A miniature gearmotor has to be clamped up against a flat plate under a balancing robot. Design the clamp; 20 a year.

The datum is the centre of the gearbox's front face, with the shaft pointing forward. The gearbox is 12 wide, 10 high and 9 mm long. It is open-sided between plates: there is a gap from 0.8 to 4.6 mm behind the face, in which the gears come within 0.8 mm of the sides. Behind it lies a 15 mm can, 12 mm in diameter with flats 10 mm apart. The plate's underside touches the motor's top, 5 mm above the shaft's centre.

Two M2 screws come down through the plate, 18.5 mm apart and 13.3 mm behind the face, and reach 2.9 mm below it. Two bits of rubber cord, 2.5 mm thick and 6 mm long, supply about 20 N of upward pressure when squeezed by a quarter.

The motor's stall torque is 0.092 N m. Stay within 3 mm below the motor, and keep the tyre, 2.75 mm ahead of the face, clear.

The shape is a trough with ears, pockets and ribs, needed twenty times a year. Powder-printed PA12 makes it without a tool or supports.

The trough is 15 mm wide, with 1.3 mm walls and a 1.4 mm floor, and leaves 0.2 mm of play round the motor. Printed nylon can't hold a motor tightly by size alone, so the rubber does it. Two grooves in the floor's corners, just behind the gearbox, set each cord against the can's round flank. Closing the clamp squeezes it by 0.66 mm, which centres the motor and presses it up.

Small ribs on the side walls enter the gap between the gearbox's plates and stop the motor from sliding lengthwise. They reach 0.6 mm in, 0.2 mm short of the gears while the rubber keeps the motor centred. A motor pushed against one wall uses that up, so the ribs must be 0.6 mm thick, not 0.8 as drawn; then 0.8 - 0.6 = 0.2 mm is left even there.

The ears seat flat on the plate. They are 3 mm thick, with 3 mm holes for brass inserts of the same length, so the screws clamp onto metal and not onto nylon that creeps. At stall each screw sees 0.092 / 0.0185 = 5 N, on top of 10 N from the rubber. Fillets of 1.5 mm join ears and walls.

The model, in FreeCAD:

```python
"""Motor bracket. Its origin is the middle of the gearbox's face; the motor is laid in from above, and the ears seat flat on the plate."""

import math

import FreeCAD as App
import Part
from FreeCAD import Vector

GEAR_W = 12
GEAR_H = 10
GEAR_L = 9
GEAR_PLATE_T, GEAR_MID = 0.8, 4.6
GEAR_FACE_Y = -6
BRACKET_W, BRACKET_FLOOR, BRACKET_PLAY, BRACKET_START = 15, 1.6, 0.2, 0.8
EAR_PITCH, EAR_Y, EAR_R, EAR_T, EAR_FILLET = 18.5, -19.3, 3.2, 3, 1.5
INSERT_D = 3  # M2 heat-set inserts, as long as the ears are thick: the screws draw the plate onto brass
GRIP_D, GRIP_L, GRIP_GAP, GRIP_ROOM = 2.5, 6, 0.6, 0.5  # two pads of rubber cord under the can's round flanks, squeezed by a quarter, press the gearmotor to the plate with about 20 N
GRIP_Y = GEAR_FACE_Y - GEAR_L - BRACKET_PLAY - (GRIP_L + GRIP_ROOM) / 2
BRACKET_RIB = 0.8  # between the gearbox's plates


def row(count, pitch, y=0):
    return [((k - (count - 1) / 2) * pitch, y) for k in range(count)]


def rods(spots, d, z0, z1):
    """Upright pins, or holes."""
    return [Part.makeCylinder(d / 2, z1 - z0, Vector(x, y, z0)) for x, y in spots]


def blocks(spots, length, width, z0, z1):
    """Upright blocks, or pockets."""
    return [Part.makeBox(length, width, z1 - z0, Vector(x - length / 2, y - width / 2, z0)) for x, y in spots]


ORIGIN = [(0, 0)]


def can_section(play=0):
    r, h = GEAR_W / 2 + play, GEAR_H / 2 + play
    x = math.sqrt(r**2 - h**2)
    a, b, c, d = Vector(-x, 0, -h), Vector(x, 0, -h), Vector(x, 0, h), Vector(-x, 0, h)
    return Part.Face(Part.Wire([
        Part.LineSegment(a, b).toShape(),
        Part.Arc(b, Vector(r, 0, 0), c).toShape(),
        Part.LineSegment(c, d).toShape(),
        Part.Arc(d, Vector(-r, 0, 0), a).toShape(),
    ]))


def slot(pitch, r, y, z):
    x = pitch / 2
    a, b, c, d = Vector(-x, y - r, z), Vector(x, y - r, z), Vector(x, y + r, z), Vector(-x, y + r, z)
    return Part.Face(Part.Wire([
        Part.LineSegment(a, b).toShape(),
        Part.Arc(b, Vector(x + r, y, z), c).toShape(),
        Part.LineSegment(c, d).toShape(),
        Part.Arc(d, Vector(-x - r, y, z), a).toShape(),
    ]))


def side_edges(shape, z):
    """The edges along the bracket's two sides at height z."""
    return [
        edge for edge in shape.Edges
        if abs(edge.CenterOfMass.z - z) < 1e-4 and abs(abs(edge.CenterOfMass.x) - BRACKET_W / 2) < 1e-4
    ]


top, floor = GEAR_H / 2, -GEAR_H / 2 - BRACKET_FLOOR
ear_y = EAR_Y - GEAR_FACE_Y
back, inside = ear_y - EAR_R, GEAR_W + 2 * BRACKET_PLAY
ears = row(2, EAR_PITCH, ear_y)

bracket = blocks([(0, (back - BRACKET_START) / 2)], BRACKET_W, -back - BRACKET_START, floor, top)[0]
bracket = bracket.fuse(slot(EAR_PITCH, EAR_R, ear_y, top).extrude(Vector(0, 0, -EAR_T))).removeSplitter()
bracket = bracket.makeFillet(EAR_FILLET, side_edges(bracket, top - EAR_T))
bracket = bracket.makeFillet(0.6, side_edges(bracket, floor))
bracket = bracket.cut(can_section(BRACKET_PLAY).extrude(Vector(0, back, 0)))
bracket = bracket.cut(blocks([(0, back / 2)], inside, -back, 0, top))
bracket = bracket.cut(blocks(ORIGIN, inside, 2 * (GEAR_L + BRACKET_PLAY), -top - BRACKET_PLAY, top))
rib_y, rib_l = -(GEAR_PLATE_T + GEAR_MID) / 2, GEAR_MID - GEAR_PLATE_T - 2 * BRACKET_PLAY
bracket = bracket.multiFuse(blocks(row(2, inside - BRACKET_RIB, rib_y), BRACKET_RIB, rib_l, -top - BRACKET_PLAY, top - 1)).removeSplitter()
groove = GRIP_D + GRIP_ROOM  # one for each pad, in the corners behind the gearbox
bracket = bracket.cut(blocks(row(2, inside - groove, GRIP_Y - GEAR_FACE_Y), groove, GRIP_L + GRIP_ROOM, -top - GRIP_GAP, 0))
bracket = bracket.cut(rods(ears, INSERT_D, floor, top))

result = bracket.removeSplitter()
Part.show(result)
```
